- Post of a sprue picker: carries the swing shaft, controls and wiring. Shaft along x; z from the platen.
- Base ring: rib 150 to 188 mm, top z 146; 80 mm spigot to z 151; M12 at (±31, ±79); 8 mm dowel (-80, -29), 8 high; M12x1.5 index plunger (-85, 0).
- Shaft, z 588: bearings 72 x 17 from x -67, 62 x 16 from x 66; front cover, M5 at ±33.6 both ways.
- Swing cylinder: M12 stud, z 190, seat x 91, 1,005 N.
- Face y -60 (x; z): cover M5 (±49; 227, 549), board M3 (±46; 312, 436), supply M3 (±44; 272), earth M4 (-42; 462), 38 mm bush (0; 475).
- Face y 60: tray M5 (±48; 356, 566), manifold M4 (±42.5; 441, 489), filter M5 (-3, 51; 250), inlet 27.5 x 31.5 (-34; 196), M3 ±18; bush (0; 368).
- Face -x: hatch, M3 (y ±15; z 242).
- 320 N m at the front bearing; 400 yearly.

One hollow casting can hold the bearings, hide the wires and offer flat walls for everything that screws on. I sand-cast it in A356 on its side, round a single core, with the parting in the middle.

The post is 136 x 120 mm with 8 mm walls. Under 320 N m the walls see 2 to 3 MPa; the thickness is there for the threads, which go right through the wall.

A round hub of 120 mm crosses the top. Its front bearing sits in a bore with a shoulder, and the cover closes it. The rear bore has no shoulder, so that bearing takes its place from the shaft. With the 62 mm seat smaller than the 72 mm one, both can be bored from the front in one setting, which keeps them in line.

At the foot, a recess fits over the ring's rib and an 80 mm bore centres the column. The flange is spot-faced for the screws and the plunger. A coned pad brings the cylinder's stud out to x = 91.

The model, in FreeCAD:

```python
"""Column."""

import math
import FreeCAD as App
import Part
from FreeCAD import Vector

X, Y, Z = Vector(1, 0, 0), Vector(0, 1, 0), Vector(0, 0, 1)
PITCH = {3: 0.5, 4: 0.7, 5: 0.8, 6: 1, 8: 1.25, 10: 1.5, 12: 1.75, 16: 2}
CLEAR = {3: 3.4, 4: 4.5, 5: 5.5, 6: 6.6, 8: 9, 10: 11, 12: 13.5, 16: 17.5}
DRAFT, STOCK = 1.2, 2.5  # sand castings
SLOPE = math.tan(math.radians(DRAFT))
LEAD = 0.5  # lead-in of seats and shaft ends
SWING_Z = 588
FLANGE_D = 198
DECK_Z = 133
RING_T = 10
RIB_D, RIB_T = (150, 188), 3  # on the ring, for the length of the flange screws' threads
COLUMN_Z = DECK_Z + RING_T
KING_HEAD_D = 80
FLANGE_SCREWS = [(x, y) for x in (-31, 31) for y in (-79, 79)]
FLANGE_Z, SPOT_Z, SPOT_X, SPOT_Y = 163, 161.5, -74, 66
INDEX_R = 85
CLOCK_AT = (-80, -29)
CLOCK_D = 8
CLOCK_PROUD = 8
COLUMN_L, COLUMN_W, COLUMN_BEVEL, COLUMN_WALL = 136, 120, 8, 8
HUB_X = (-71, 84)
FRONT_BEARING, FRONT_BEARING_X = (35, 72, 17), -67  # 6207
REAR_BEARING = (30, 62, 16)
BEARING_FIT = 0.02
FRONT_SEAT, REAR_SEAT = FRONT_BEARING[1] - BEARING_FIT, REAR_BEARING[1] - BEARING_FIT
CORE_BORE, HUB_END = 56, 26
CAP_CIRCLE = 95
CAP_SCREWS = [(a * CAP_CIRCLE / 8 ** 0.5, b * CAP_CIRCLE / 8 ** 0.5) for a in (-1, 1) for b in (-1, 1)]
PIVOT_Z, PIVOT_PAD_X, PIVOT_PAD_D = 190, 91, 26
HATCH_Z = 225
HATCH_D = 34
HATCH_HOLE = 24
HATCH_X = -67
HATCH_SCREWS = [(y, 17) for y in (-15, 15)]
WIRE_HOLE, FRONT_WIRE_Z, REAR_WIRE_Z, COLUMN_EARTH = 38, 475, 368, (-42, 462)
INLET_AT, INLET_CUTOUT, INLET_PITCH = (-34, 196), (27.5, 31.5), 36  # IEC 60320 C14, in the back wall
INLET_SCREWS = [(INLET_AT[0] + s * INLET_PITCH / 2, INLET_AT[1]) for s in (-1, 1)]
FILTER_AT = (24, 250)
FILTER_EAR = 27
FILTER_SCREWS = [(FILTER_AT[0] + s * FILTER_EAR, FILTER_AT[1]) for s in (-1, 1)]
COVER_Z = 388
COVER_EARS = [(x, y) for x in (-49, 49) for y in (-161, 161)]
BOARD_Z = 374
BOARD_HOLES = [(x, y) for x in (-46, 46) for y in (-62, 62)]
SUPPLY_Z = 272
SUPPLY_EAR = 44
TRAY_SCREWS = [(x, z) for x in (-48, 48) for z in (356, 566)]
MANIFOLD_Z = 465
MANIFOLD_SCREWS = [(x, z) for x in (-42.5, 42.5) for z in (-24, 24)]


def block(x, y, z):
    return Part.makeBox(x[1] - x[0], y[1] - y[0], z[1] - z[0], Vector(x[0], y[0], z[0]))


def both(width, middle=0):
    return middle - width / 2, middle + width / 2


def peg(point, way, d, length):
    return Part.makeCylinder(d / 2, length, Vector(*point), way)


def drill(part, points, way, d, depth):
    for p in points:
        part = part.cut(peg(p, way, d, depth))
    return part


def tap(part, points, way, d, depth):
    """A blind thread, with three pitches of core hole under it."""
    pitch = PITCH[d]
    part = drill(part, points, way, d, depth)
    return drill(part, points, way, core_drill(d, pitch), depth + 3 * pitch)


def core_drill(d, pitch):
    return round(d - pitch + 0.01, 1)


def seat(part, points, way, d, depth):
    """A bore that fits, with its lead-in."""
    part = drill(part, points, way, d, depth)
    for p in points:
        part = part.cut(Part.makeCone(d / 2 + LEAD, d / 2, LEAD, Vector(*p), way))
    return part


def outline(corners, across, up):
    """A face from corners (u, v) or (u, v, radius), with u along `across` and v along `up`."""
    points = [across * c[0] + up * c[1] for c in corners]
    bends = []
    for i, corner in enumerate(corners):
        p = points[i]
        if len(corner) == 3:
            radius = corner[2]
            a = (points[i - 1] - p).normalize()
            b = (points[(i + 1) % len(points)] - p).normalize()
            half = a.getAngle(b) / 2
            reach = radius / math.tan(half)
            middle = (a + b).normalize() * (radius / math.sin(half) - radius)
            bends.append((p + a * reach, p + middle, p + b * reach))
        else:
            bends.append((p,))
    edges = []
    for i, bend in enumerate(bends):
        edges.append(Part.LineSegment(bends[i - 1][-1], bend[0]).toShape())
        if len(bend) == 3:
            edges.append(Part.Arc(*bend).toShape())
    return Part.Face(Part.Wire(edges))


def mirrored(half):
    """The corners of one side, then those of the other."""
    return half + [(-c[0], *c[1:]) for c in reversed(half) if c[0]]


def prism(axis, corners, span):
    """An outline in (y, z), (x, z) or (x, y), extruded along the remaining axis."""
    across, up, way = {"x": (Y, Z, X), "y": (X, Z, Y), "z": (X, Y, Z)}[axis]
    face = outline(corners, across, up).translated(way * span[0])
    return face.extrude(way * (span[1] - span[0]))


def rectangle(u, v, radius=None):
    return [(a, b, radius) if radius else (a, b) for a, b in ((u[0], v[0]), (u[1], v[0]), (u[1], v[1]), (u[0], v[1]))]


def turned(profile):
    """A profile of (diameter, x), revolved about x."""
    return outline([(p[0] / 2, *p[1:]) for p in profile], Z, X).revolve(Vector(0, 0, 0), X, 360)


def drafted_slab(z0, z1, width):
    """The end view of a plate, z0 to z1 at its rim, that thickens toward a parting at y = 0."""
    rise = SLOPE * width / 2
    return mirrored([(0, z0 - rise), (width / 2, z0), (width / 2, z1), (0, z1 + rise)])


def column_body():
    """The casting's outside, with stock under the flange and on the hub's ends."""
    half, side, bevel = COLUMN_L / 2, COLUMN_W / 2, COLUMN_BEVEL
    flange = peg((0, 0, COLUMN_Z - 10), Z, FLANGE_D, 40)
    flange = flange.common(prism("x", drafted_slab(COLUMN_Z - 1.5, FLANGE_Z + 0.2, FLANGE_D + 2), both(2 * FLANGE_D)))
    hub = turned([(0, HUB_X[0] - 5), (COLUMN_W, HUB_X[0] - 1.5), (COLUMN_W, HUB_X[1] + 1, 9), (0, HUB_X[1] + 4.5)])
    post = prism("z", mirrored([(half - bevel, -side), (half, bevel - side), (half + SLOPE * (side - bevel), 0), (half, side - bevel), (half - bevel, side)]), (COLUMN_Z + 5, SWING_Z))
    body = flange.fuse(post).removeSplitter()
    foot = [e for e in body.Edges if abs(e.CenterOfMass.z - FLANGE_Z) < 3
            and all(abs(v.X) < half + 2 and abs(v.Y) < side + 1 for v in e.Vertexes)]
    body = body.makeFillet(4, foot)
    body = body.fuse(hub.translated(Vector(0, 0, SWING_Z))).removeSplitter()
    pad = Part.makeCone(PIVOT_PAD_D / 2 + 4, PIVOT_PAD_D / 2, PIVOT_PAD_X + 2 - half + 4, Vector(half - 4, 0, PIVOT_Z), X)
    return body.fuse(pad).removeSplitter()


def column_room():
    """The cored room, with its prints."""
    half, side = COLUMN_L / 2 - COLUMN_WALL, COLUMN_W / 2 - COLUMN_WALL
    room = prism("z", rectangle(both(2 * half), both(2 * side), 10), (COLUMN_Z + 14, SWING_Z))
    room = room.makeFillet(6, [e for e in room.Edges if e.BoundBox.ZMax < COLUMN_Z + 15])
    room = room.fuse(peg((-half, 0, SWING_Z), X, 2 * side, 2 * half)).removeSplitter()
    room = room.cut(peg((HUB_X[0], 0, SWING_Z), X, COLUMN_W + 4, HUB_END))
    room = room.cut(peg((HUB_X[1], 0, SWING_Z), -X, COLUMN_W + 4, HUB_END))
    room = room.fuse(peg((HUB_X[0] - 40, 0, SWING_Z), X, CORE_BORE, HUB_X[1] - HUB_X[0] + 80)).removeSplitter()
    return room.fuse(peg((0, 0, COLUMN_Z - 45), Z, KING_HEAD_D - 2 * STOCK, 70)).removeSplitter()


def tapped_wall(part, points, way, d):
    """Threads through the column's wall, and the ways for the wires."""
    part = drill(part, points, way, d, COLUMN_WALL + 3)
    if d in PITCH:
        core, depth = core_drill(d, PITCH[d]), COLUMN_WALL + 3 + 3 * PITCH[d]
        part = drill(part, points, way, core, depth)
        for p in points:
            part = part.cut(Part.makeCone(core / 2, 0, 0.31 * core, Vector(*p) + way * depth, way))
    return part


body, room = column_body(), column_room()
side, front, rear = COLUMN_W / 2, (HUB_X[0], 0, SWING_Z), (HUB_X[1], 0, SWING_Z)
column = body.cut(room)
column = column.cut(block(both(300), both(300), (COLUMN_Z - 20, COLUMN_Z)))
column = drill(column, [front], -X, COLUMN_W + 4, 10)
column = drill(column, [rear], X, COLUMN_W + 4, 10)
column = drill(column, [(0, 0, COLUMN_Z)], Z, RIB_D[1] + 1, RIB_T)
column = seat(column, [(0, 0, COLUMN_Z + RIB_T)], Z, KING_HEAD_D, 16 - RIB_T)
column = seat(column, [(*CLOCK_AT, COLUMN_Z + RIB_T)], Z, CLOCK_D + 0.05, CLOCK_PROUD + 1)
column = seat(column, [front], X, FRONT_SEAT, FRONT_BEARING_X + FRONT_BEARING[2] - HUB_X[0])
column = drill(column, [front], X, FRONT_BEARING[1] - 7, HUB_END + 2)
column = seat(column, [rear], -X, REAR_SEAT, HUB_END + 2)
column = tap(column, [(HUB_X[0], y, SWING_Z + z) for y, z in CAP_SCREWS], X, 5, 11)
column = drill(column, [(x, y, COLUMN_Z) for x, y in FLANGE_SCREWS], Z, CLEAR[12], 25)
column = drill(column, [(-INDEX_R, 0, COLUMN_Z)], Z, 12, 25)
for x, y in ((both(FLANGE_D), (SPOT_Y, FLANGE_D)), (both(FLANGE_D), (-FLANGE_D, -SPOT_Y)), ((-FLANGE_D, SPOT_X), both(FLANGE_D))):  # seats of screws and plunger
    column = column.cut(block(x, y, (SPOT_Z, SPOT_Z + 6)))
column = drill(column, [(PIVOT_PAD_X, 0, PIVOT_Z)], X, PIVOT_PAD_D + 4, 5)
column = drill(column, [(PIVOT_PAD_X, 0, PIVOT_Z)], -X, 12, PIVOT_PAD_X - COLUMN_L / 2 + COLUMN_WALL + 2)
column = column.cut(prism("x", rectangle(both(HATCH_D + 12), both(HATCH_D + 12, HATCH_Z + 2), 6), (HATCH_X - 5, HATCH_X)))
column = drill(column, [(HATCH_X, 0, HATCH_Z)], X, HATCH_HOLE, 10)
column = drill(column, [(HATCH_X, y, HATCH_Z + z) for y, z in HATCH_SCREWS], X, 3, 10)
for d, points in ((5, [(x, COVER_Z + z) for x, z in COVER_EARS]), (3, [(x, BOARD_Z + z) for x, z in BOARD_HOLES]),
                  (3, [(x, SUPPLY_Z) for x in both(2 * SUPPLY_EAR)]), (4, [COLUMN_EARTH]), (WIRE_HOLE, [(0, FRONT_WIRE_Z)])):
    column = tapped_wall(column, [(x, -side, z) for x, z in points], Y, d)
for d, points in ((5, TRAY_SCREWS), (4, [(x, MANIFOLD_Z + z) for x, z in MANIFOLD_SCREWS]),
                  (5, FILTER_SCREWS), (3, INLET_SCREWS), (WIRE_HOLE, [(0, REAR_WIRE_Z)])):
    column = tapped_wall(column, [(x, side, z) for x, z in points], -Y, d)
column = column.cut(prism("y", rectangle(*map(both, INLET_CUTOUT, INLET_AT), 3.1), (side - COLUMN_WALL - 1, side)))

result = column.removeSplitter()
Part.show(result)
```
